This part holds a lift motor upside down inside the stern of a small drone. Measure from the motor's axis, x across and y aft.

The motor's base is 42 mm across, with four M3 threads, 4.5 mm deep, on a 25 mm circle at 45° to the axes. It draws cooling air through four slots, 11 x 5 mm, centred 16 mm out on the axes. Its shaft end, 7 mm across, stands 1.5 mm out of the base. The housing above offers three M3 threads, at (±9, -32) and (0, 26).

Thrust is 39 N, upward into the housing, with 0.7 N m of torque. The room is 48 mm wide at the axis, 40 mm wide at y -38 and 20 mm wide at y 32. The motor runs warm. 100 a year.

The plate only has to link two flat hole patterns, so it is one laser-cut blank of 2.5 mm 5052 aluminium, tumbled and anodised. Nothing needs bending or milling.

Its outline is the motor's 42 mm circle, with a 28 mm wide tongue forward to the screw pair and a 10 mm one aft, 68 mm long in all. The inner corners have 3 mm radii.

Thrust presses the plate against the housing, so the screws don't carry it. The front pair of bosses takes 39 x 26 / 58 = 17.5 N. Where the front air slot narrows the plate to 17 mm, that bends it with 17.5 x 16 = 280 N mm, about 16 MPa. Thickness therefore follows the screws: an M3 x 6 still has 3.5 mm in the motor's 4.5 mm threads.

Four slots repeat the motor's air inlets, and a 10 mm hole clears the shaft end.

The part in build123d (millimetres):

```python
"""Motor plate."""

import math
from build123d import *

M3_CLEAR = 3.4
MOTOR_D = 42
MOTOR_PCD = 25
VENT_R, VENT = 16, (11, 5)  # four air inlets in the base
PLATE_T = 2.5
PLATE_SCREWS = [(9, -32), (-9, -32), (0, 26)]
CUT = Mode.SUBTRACT


def ring(d, count, start=0):
    return [(d / 2 * math.cos(math.radians(start + 360 * k / count)), d / 2 * math.sin(math.radians(start + 360 * k / count))) for k in range(count)]


def motor_vents():
    """Cuts the motor base's air inlets in the sketch being drawn."""
    with PolarLocations(VENT_R, 4):
        SlotOverall(*VENT, rotation=90, mode=CUT)


def plate_outline(gap=0):
    """The rear motor plate, from the motor's axis."""
    (x, front), _, (_, back) = PLATE_SCREWS
    with BuildSketch() as outline:
        Circle(MOTOR_D / 2 + gap)
        with Locations((0, front / 2)):
            RectangleRounded(2 * (x + 5 + gap), -front + 2 * (5 + gap), 5 + gap)
        with Locations((0, back / 2)):
            SlotCenterToCenter(back, 2 * (5 + gap), rotation=90)
        fillet([v for v in outline.vertices() if abs(math.hypot(v.X, v.Y) - MOTOR_D / 2 - gap) < 0.01 and abs(v.Y) > 1], 3)
    return outline.sketch


with BuildPart() as plate:
    with BuildSketch():
        add(plate_outline())
        Circle(5, mode=CUT)
        motor_vents()
        with Locations(*ring(MOTOR_PCD, 4, 45), *PLATE_SCREWS):
            Circle(M3_CLEAR / 2, mode=CUT)
    extrude(amount=PLATE_T)

result = plate.part
```
